Cover the rear half of the sweeper's body against rain and sun.

Take the front seam as zero, the body's centre line, and heights above the road. At 892 mm height the roof meets the side panels, 373 mm off centre, and the tail, 966 mm behind the front seam. From there the sides rise, leaning inward by 1.5°, to 925 mm, and then slope at 45° to the top at 1,033 mm. The front roof ahead has the same section. Seams are 3 mm wide.

Two steel rails run lengthwise 170 mm off centre, 41 mm below the outer face, and will hold it. Nobody stands on it. It bears its own weight, washing and weather, and must lift off upward. 100 a year.

A shell nearly a metre long, at 100 a year, calls for vacuum forming: it needs only a one-sided form. ABS with a 5 mm wall keeps its shape, and paint protects it from the sun.

The shape is a shallow lid about 140 mm deep. Its 45° shoulders stiffen the flat top, which is about 520 mm wide. The short sides lean in by 1.5° and the tail end by 3°, so the part comes off its form upward, and off the machine too. Above the tail the end slopes forward to the top, which sheds water.

Outer edges are rounded to 12 mm, so the sheet does not thin out at a sharp corner. The front is cut open at the seam, 1.5 mm back from its middle, to match the next roof's section. No hole pierces the skin, so rain can enter only at the seams.

The model, in CadQuery:

```python
"""Long roof. x: from the body's centre line; y: rearward, with the middle of the front seam at y = 77, not 0; z: up from the road."""

import math
import cadquery as cq

WALL = 5  # formed ABS
HALF = 385  # half the body's width at the belt seam
TUMBLE = 1.5  # the sides lean in above the belt
BELT = 440
CANT = 892
SHOULDER = 925
ROOF = 1033
SEAM = 3  # gap between panels
ROOF_SEAM = 77
TAIL_TOP = 1043


def tan(a):
    return math.tan(math.radians(a))


SHOULDER_X = HALF - (SHOULDER - BELT) * tan(TUMBLE)

ROOF_EDGE = 12

# cross-section: leaning sides, 45 degree shoulders, flat roof
FLOOR = CANT - 50
FLOOR_X = HALF - (FLOOR - BELT) * tan(TUMBLE)
ROOF_X = SHOULDER_X - (ROOF - SHOULDER)
section = [
    (-FLOOR_X, FLOOR),
    (FLOOR_X, FLOOR),
    (SHOULDER_X, SHOULDER),
    (ROOF_X, ROOF),
    (-ROOF_X, ROOF),
    (-SHOULDER_X, SHOULDER),
]

# side view: front, tail and rear slope, running on past the floor and the roof
LOW, HIGH = 700, 1150
SLOPE = (1041 - 972) / (ROOF - SHOULDER)


def front_y(z):
    return ROOF_SEAM - 30 + (z - ROOF) * tan(5)


def tail_y(z):
    return TAIL_TOP - (z - CANT) * tan(3)


def slope_y(z):
    return 1041 - (z - SHOULDER) * SLOPE


TAIL_Z = SHOULDER + (1041 - tail_y(SHOULDER)) / (SLOPE - tan(3))  # where the tail meets the rear slope
profile = [
    (front_y(LOW), LOW),
    (tail_y(LOW), LOW),
    (tail_y(TAIL_Z), TAIL_Z),
    (slope_y(HIGH), HIGH),
    (front_y(HIGH), HIGH),
]

# sharp-edged core, one edge radius inside the outer skin
core = (
    cq.Workplane("XZ")
    .polyline(section)
    .close()
    .offset2D(-ROOF_EDGE, "intersection")
    .extrude(-1150)
    .intersect(
        cq.Workplane("YZ")
        .polyline(profile)
        .close()
        .offset2D(-ROOF_EDGE, "intersection")
        .extrude(450, both=True)
    )
    .solids()
)

# the wall lies between two rounded skins around the core
roof = core.shell(ROOF_EDGE).cut(core.shell(ROOF_EDGE - WALL))

# open at the front seam and below the cant seam
y0, z0 = ROOF_SEAM + SEAM / 2, CANT + SEAM / 2
roof = roof.intersect(
    cq.Workplane("XY")
    .box(800, 1100 - y0, 1100 - z0, centered=(True, False, False))
    .translate((0, y0, z0))
)

result = roof
```
